This frame carries two motors and two gear trains for a toy car's wheels. Axes: u from the wheel axle toward the motors, v square to it, w along the axle from the car's middle. One side is the other turned half round u.

For one side:
- Motor: 12 mm can with 10 mm across flats (facing v), 15 long, axis at u 14, v 5.7, front at w 7.1. Its 4 mm boss and shaft face outward. It must not rattle.
- Gear pins, 1 x 10 mm, inner ends at w 7.25: at (8.61, 6.01), gear from w 8.6; at (6.4, 0), gear from 10.6.
- Axle stub, 2 mm, from w 4.5; a pounce loads it with 16 N.
- A cover lies on w 8.2, with holes for 1.7 x 5 screws at (20.2, 0) and (4.7, -8.3), and 1.48 mm locating holes at (7.6, -9.9) and (19.4, 8.6).

The shells pass 50 N into its outside. 200,000 a year.

Motors, pins and axles all start from one piece, so that the gear centres hold. It is a single ABS block, injection moulded, 16.4 mm between its covers, and parted in the middle.

The motors lie side by side, facing opposite ways. Each slides in from the far face and stops on a 1.1 mm wall. The two pockets taper in opposite directions, which keeps the wall between them near 1.1 mm all along. Pockets have 0.08 mm of room at the closed end; four narrow ribs in each stand 0.04 mm into the can and crush, so it sits tight despite draft.

Bosses rise to 0.15 mm below each gear and hold the pins. The axle stub runs in a short 2.1 mm land, with the bore relieved outside it.

Round the axle the block is cored out to a 1.2 mm web and a rib, to avoid thick plastic. Each face has two 1.4 mm pegs and the screw holes for its cover.

CAD program (build123d, mm):

```python
"""Gear frame."""

import math
from build123d import *

RIB = 1.1
DRAFT = 0.6
PILOT_D = 1.4
PILOT_L = 4.8
BOSS_D = 3.6
CASE_R = 6.4
DECK = 8.2
CASE_WEB = 1.2
MOTOR_AT, MOTOR_D, MOTOR_FLATS, MOTOR_L = (14, 5.7), 12, 10, 15
MOTOR_BOSS_D = 4
MOTOR_PLAY, MOTOR_SPARE, CRUSH_W, CRUSH = 0.08, 0.3, 0.4, 0.04  # four crush ribs grip the can, which has room beside and behind it
FINE, COARSE = 0.3, 0.4  # modules of the motor's stage, and of the two that take the shock of a pounce
MOTOR_TEETH, FIRST_TEETH, STEP_TEETH, WHEEL_TEETH = 9, 27, 8, 24  # 9:27, 8:24, 8:24 give 27:1
FIRST_Z = 8.6
SECOND_Z = 10.6
END_PLAY = 0.15
GEAR_PIN_D = 1
PIN_BOSS_D = 2.8
COVER_T = 1.1
HOOD_T = 1
STUB_D = 2
SHAFT_FROM = 4.5
LAND, AXLE_PLAY, RELIEF = 1.6, 0.1, 0.4  # the axle runs on two short lands, which bear an offset of 0.2 between frame and cover
CASE_SCREWS, CASE_PEGS, PEG_D = [(20.2, 0), (4.7, -8.3)], [(7.6, -9.9), (19.4, 8.6)], 1.4
SLOPE = math.tan(math.radians(DRAFT))


def polar(radius, angle, about=(0, 0)):
    return about[0] + radius * math.cos(math.radians(angle)), about[1] + radius * math.sin(math.radians(angle))


def bearing(start, end):
    return math.degrees(math.atan2(end[1] - start[1], end[0] - start[0]))


FIRST_CENTRES = FINE * (MOTOR_TEETH + FIRST_TEETH) / 2
STEP_CENTRES = COARSE * (STEP_TEETH + WHEEL_TEETH) / 2
SECOND_AT = (STEP_CENTRES, 0)
_reach = math.dist(SECOND_AT, MOTOR_AT)
FIRST_AT = polar(STEP_CENTRES, bearing(SECOND_AT, MOTOR_AT) + math.degrees(math.acos((_reach**2 + STEP_CENTRES**2 - FIRST_CENTRES**2) / (2 * _reach * STEP_CENTRES))), SECOND_AT)
MOTOR_Z = MOTOR_L + MOTOR_SPARE - DECK  # the motor's front
GEAR_PIN_Z = MOTOR_Z + END_PLAY


def peg(x, y, d, root, tip):
    """A round post or core pin along z: d at its tip, with draft toward its root."""
    long = abs(tip - root)
    return Solid.make_cone(d / 2 + long * SLOPE, d / 2, long, Plane((x, y, root), z_dir=(0, 0, tip - root)))


def rib(x0, x1, y0, y1, root, tip, corner=0):
    """A rib or pocket along z: these sizes at its tip, with draft toward its root."""
    with BuildPart() as block:
        for z, grow in ((root, abs(tip - root) * SLOPE), (tip, 0)):
            with BuildSketch(Plane.XY.offset(z)):
                with Locations(((x0 + x1) / 2, (y0 + y1) / 2)):
                    size = abs(x1 - x0) + 2 * grow, abs(y1 - y0) + 2 * grow
                    RectangleRounded(*size, corner + grow) if corner else Rectangle(*size)
        loft(ruled=True)
    return block.part


def drilled(x, y, d, mouth, floor, lead=0.2, slope=0):
    """A hole along z with a lead-in at its mouth."""
    way = math.copysign(1, floor - mouth)
    with BuildPart() as hole:
        with BuildSketch(Plane.XZ):
            Polygon((0, mouth), (d / 2 + lead, mouth), (d / 2, mouth + way * lead), (d / 2 - slope * abs(floor - mouth), floor), (0, floor), align=None)
        revolve(axis=Axis.Z)
    return hole.part.moved(Pos(x, y))


def pilot(x, y, mouth, deep):
    """The cored hole for a tapping screw; deep is signed along z."""
    return drilled(x, y, PILOT_D, mouth, mouth + deep, slope=SLOPE)


def case_outline(radius):
    """The gear case, seen along the axle."""
    x, y = MOTOR_AT
    with BuildSketch() as outline:
        Polygon((0, 0), (x - FIRST_CENTRES, -y), (x + 2, -y), (x + 2, y), (x - FIRST_CENTRES, y), align=None)
        offset(amount=radius)
    return outline.sketch


def motor_section(grow):
    with BuildSketch() as section:
        Circle(MOTOR_D / 2 + grow)
        Rectangle(2 * MOTOR_D, MOTOR_FLATS + 2 * grow, mode=Mode.INTERSECT)
    return section.sketch


def motor_pocket():
    """Open at the far deck, closed by the wall that the motor's front bears on. A crush rib stands on each of its four sides."""
    deep = MOTOR_Z + DECK
    with BuildPart() as pocket:
        with BuildSketch(Plane.XY.offset(-DECK)):
            add(motor_section(MOTOR_PLAY + deep * SLOPE))
        extrude(amount=deep, taper=DRAFT)
        for angle, size in ((0, MOTOR_D), (90, MOTOR_FLATS), (180, MOTOR_D), (270, MOTOR_FLATS)):
            crest = size / 2 - CRUSH
            with BuildPart(mode=Mode.PRIVATE) as crush:
                with BuildSketch(Plane.XZ):
                    Polygon((crest, MOTOR_Z), (crest, 3 - DECK), (crest + 0.4, -DECK), (size, -DECK), (size, MOTOR_Z), align=None)
                extrude(amount=CRUSH_W, both=True)
                add(rib(0, size, -CRUSH_W / 2, CRUSH_W / 2, MOTOR_Z, -DECK), mode=Mode.INTERSECT)
            add(crush.part.rotate(Axis.Z, angle), mode=Mode.SUBTRACT)
    return pocket.part.moved(Pos(*MOTOR_AT))


def both_sides(shape):
    return [shape, shape.rotate(Axis.X, 180)]


with BuildPart() as hollow:  # cores the frame out round the axle, either side of a rib
    with BuildSketch(Plane.XY.offset(DECK)):
        add(case_outline(CASE_R - RIB - DECK * SLOPE))
        with Locations((MOTOR_AT[0] - MOTOR_D / 2 - RIB - 0.2, 0)):
            Rectangle(30, 30, align=(Align.MIN, Align.CENTER), mode=Mode.SUBTRACT)
    extrude(amount=CASE_WEB / 2 - DECK, taper=DRAFT)
    add(rib(-CASE_R, MOTOR_AT[0], -RIB / 2, RIB / 2, 0, DECK), mode=Mode.SUBTRACT)
    x, y = CASE_SCREWS[1]
    for side in (-1, 1):
        add(rib(x - BOSS_D / 2, MOTOR_AT[0], side * (y + BOSS_D / 2), side * 2 * y, 0, DECK, BOSS_D / 2 - 0.2), mode=Mode.SUBTRACT)
with BuildPart() as frame:
    extrude(case_outline(CASE_R), DECK, both=True, taper=DRAFT)
    add(both_sides(hollow.part), mode=Mode.SUBTRACT)
    add(both_sides(peg(0, 0, STUB_D + RELIEF + 2 * HOOD_T, 0, SECOND_Z - 0.5)))
    add(both_sides(peg(*SECOND_AT, PIN_BOSS_D, 0, SECOND_Z - END_PLAY)))
    add(both_sides(peg(*FIRST_AT, PIN_BOSS_D, DECK, FIRST_Z - END_PLAY)))
    for at in CASE_PEGS:
        add(both_sides(peg(*at, PEG_D, DECK, DECK + COVER_T)))
    add(both_sides(motor_pocket()), mode=Mode.SUBTRACT)
    (x, y), land = CASE_SCREWS[1], SHAFT_FROM + LAND
    for hole in (drilled(*MOTOR_AT, MOTOR_BOSS_D + 0.05, MOTOR_Z, DECK, 0.3),
                 drilled(0, 0, STUB_D + RELIEF, SECOND_Z - 0.5, land + RELIEF / 2, 0.1, SLOPE),
                 drilled(0, 0, STUB_D + AXLE_PLAY, land + RELIEF / 2, SHAFT_FROM - END_PLAY, AXLE_PLAY),
                 drilled(*FIRST_AT, GEAR_PIN_D, FIRST_Z - END_PLAY, MOTOR_Z),
                 drilled(*SECOND_AT, GEAR_PIN_D, SECOND_Z - END_PLAY, GEAR_PIN_Z),
                 *(pilot(*at, DECK, -PILOT_L - 2) for at in (*CASE_SCREWS, (x, -y)))):
        add(both_sides(hole), mode=Mode.SUBTRACT)

result = frame.part
```
